This is the removable middle of a model aircraft's nose. Lengths run forward from its rear joint, where the pod is 180 mm across, with a bore of 175.4 mm that offers 28 mm of depth and opens at its mouth in a 45° chamfer of 1.9 mm. Four M3 countersunk screws come in from outside 9 mm behind the joint, at 45° to the vertical. At 193 mm the outside has narrowed to 140 mm and a glued nose cone enters with a spigot 136 mm across and 10 mm long, which flares to 139 mm over the last 2.4 mm before the joint. Tape 30 mm wide covers both joints and the screws. Trays 84 mm wide reach 167 mm into the part. Cooling air enters on top through at least 50 cm², where a hand also reaches a power plug at 151 mm. Nose and cone weigh about 0.2 kg, at 4 g. Full sun, 35 °C, landings on grass; two a year.

The load is only 0.2 x 4 x 9.81 = 8 N on four screws, so the part can be a shell with a 1.2 mm wall. ASA stands sunlight, and filament printing needs no mould for two a year.

It prints upright on its rear spigot, and that settles the shape. The shoulder from spigot to full diameter rises at 45°. The air opening, 60 mm wide and 125 mm long, ends in a point at the front, so that it closes without support. Inside, the wall thickens to the cone's seat over a 5 mm ramp.

The spigot is 25 mm long and 174.7 mm across. Its 0.35 mm of play a side lets it slide off after landings with grit in the joint. A 1.2 mm wall cannot hold a thread, so four bosses, 10 mm wide, take melted-in M3 inserts.

The model, in CadQuery:

```python
"""Nose barrel. y runs forward along the pod's axis and z up; the rear joint lies at y = 567."""

import math
import cadquery as cq

POD_R = 90
WALL = 1.2
NOSE_Y = 567
CONE_Y = 760
TIP_Y = 940
NOSE_LINE = [(NOSE_Y, POD_R, 0), (620, POD_R, 700), (785, 68, 800), (TIP_Y, 19, 24), (TIP_Y, 0, 0)]
LAND_R, NOSE_SPIGOT, CONE_LAND_R, CONE_CHAMFER, SHORT_SPIGOT = 87.7, 25, 68.2, 1.4, 10
NOSE_PLAY = 0.35
SEAM = 0.4  # the conical seats run out in a groove under the tape
NOSE_SCREW_Y, NOSE_SCREW_ANGLES = 558, (45, 135, 225, 315)  # under the tape
INLET_W, INLET_Y0, INLET_Y1 = 60, 612, 738


def rounded(points, out=0.0):
    """For each corner the three points of its arc, out beyond the section; one point for each end."""
    normal = lambda way: cq.Vector(-way.y, way.x, 0)
    ways = [(b - a).normalized() for (a, _), (b, _) in zip(points, points[1:])]
    arcs = []
    for (corner, radius), come, go in zip(points[1:], ways, ways[1:]):
        turn = math.atan2(come.cross(go).z, come.dot(go))
        bulge = -math.copysign(radius, turn)
        centre = corner - come * (radius * math.tan(abs(turn) / 2)) - normal(come) * bulge
        arcs.append([centre + way * (bulge + out) for way in (normal(come), normal(come + go).normalized(), normal(go))])
    return [[points[0][0] + normal(ways[0]) * out], *arcs, [points[-1][0] + normal(ways[-1]) * out]]


def meridian(line, wall):
    """The pod's outline, moved in by wall; it lies on the -x side."""
    return rounded([(cq.Vector(-r, y, 0), radius) for y, r, radius in line], -wall)


def turned(line, wall=0):
    """The solid that this outline sweeps round the pod's axis."""
    (first,), *arcs, (last,) = meridian(line, wall)
    outline = cq.Workplane("XY").moveTo(first.x, first.y)
    for start, middle, end in arcs:
        outline = outline.lineTo(start.x, start.y).threePointArc((middle.x, middle.y), (end.x, end.y))
    return outline.lineTo(0, last.y).lineTo(0, first.y).close().revolve(360, (0, 0, 0), (0, 1, 0))


def radius_at(line, y, wall=0):
    """The outline's radius at y, which lies within one of its arcs."""
    arc = next(arc for arc in meridian(line, wall) if arc[-1].y >= y)
    edge = cq.Edge.makeThreePointArc(*arc)
    centre = edge.arcCenter()
    return math.sqrt(edge.radius() ** 2 - (y - centre.y) ** 2) - centre.x


def nose_screw_places(radius):
    return [
        cq.Location((0, NOSE_SCREW_Y, 0), (0, 1, 0), angle) * cq.Location((0, 0, radius))
        for angle in NOSE_SCREW_ANGLES
    ]


def ring(points):
    """A solid round the pod's axis, through (radius, y)."""
    return cq.Workplane("XY").polyline([(-r, y) for r, y in points]).close().revolve(360, (0, 0, 0), (0, 1, 0))


def slice_y(y0, y1):
    side = 2 * (POD_R + 5)
    return cq.Workplane("XY").box(side, y1 - y0, side).translate((0, (y0 + y1) / 2, 0))


spigot, foot, boss = LAND_R - NOSE_PLAY, NOSE_Y - NOSE_SPIGOT, 10
shoulder, ramp = NOSE_Y + SEAM, CONE_Y - SHORT_SPIGOT - 5

nose = (
    turned(NOSE_LINE).intersect(slice_y(shoulder, CONE_Y))
    .union(ring([(0, foot), (spigot - 0.4, foot), (spigot, foot + 0.6), (spigot, shoulder - POD_R + spigot),
                 (POD_R, shoulder), (0, shoulder)]))
    .cut(turned(NOSE_LINE, WALL).intersect(slice_y(NOSE_Y + 5, ramp)))
    .cut(ring([(0, foot), (spigot - WALL, foot), (spigot - WALL, NOSE_Y), (POD_R - WALL - 0.05, NOSE_Y + 5),
               (0, NOSE_Y + 5)]))
    .cut(ring([(0, ramp), (radius_at(NOSE_LINE, ramp, WALL) - 0.05, ramp), (CONE_LAND_R, CONE_Y - SHORT_SPIGOT),
               (CONE_LAND_R, CONE_Y - CONE_CHAMFER - 1), (CONE_LAND_R + CONE_CHAMFER, CONE_Y), (0, CONE_Y)]))
)

# bosses for the inserts
block = (
    cq.Workplane("XY")
    .box(boss, NOSE_SCREW_Y - foot + boss / 2, 6)
    .translate((0, (foot - NOSE_SCREW_Y + boss / 2) / 2, -3))
)
for place in nose_screw_places(spigot - 1):
    nose = nose.union(cq.Workplane(obj=block.val().moved(place)))

screw = cq.Workplane("XY").circle(2).extrude(9, both=True)
for place in nose_screw_places(spigot):
    nose = nose.cut(cq.Workplane(obj=screw.val().moved(place)))

half = INLET_W / 2
inlet = (
    cq.Workplane("XY")
    .polyline([(-half, INLET_Y0), (half, INLET_Y0), (half, INLET_Y1 - half - 5), (0, INLET_Y1),
               (-half, INLET_Y1 - half - 5)])  # pointed, to close without support
    .close()
    .extrude(POD_R)
    .edges("|Z and (<X or >X)").fillet(6)
    .edges("|Z and >Y").fillet(2)
)

result = nose.cut(inlet)
```
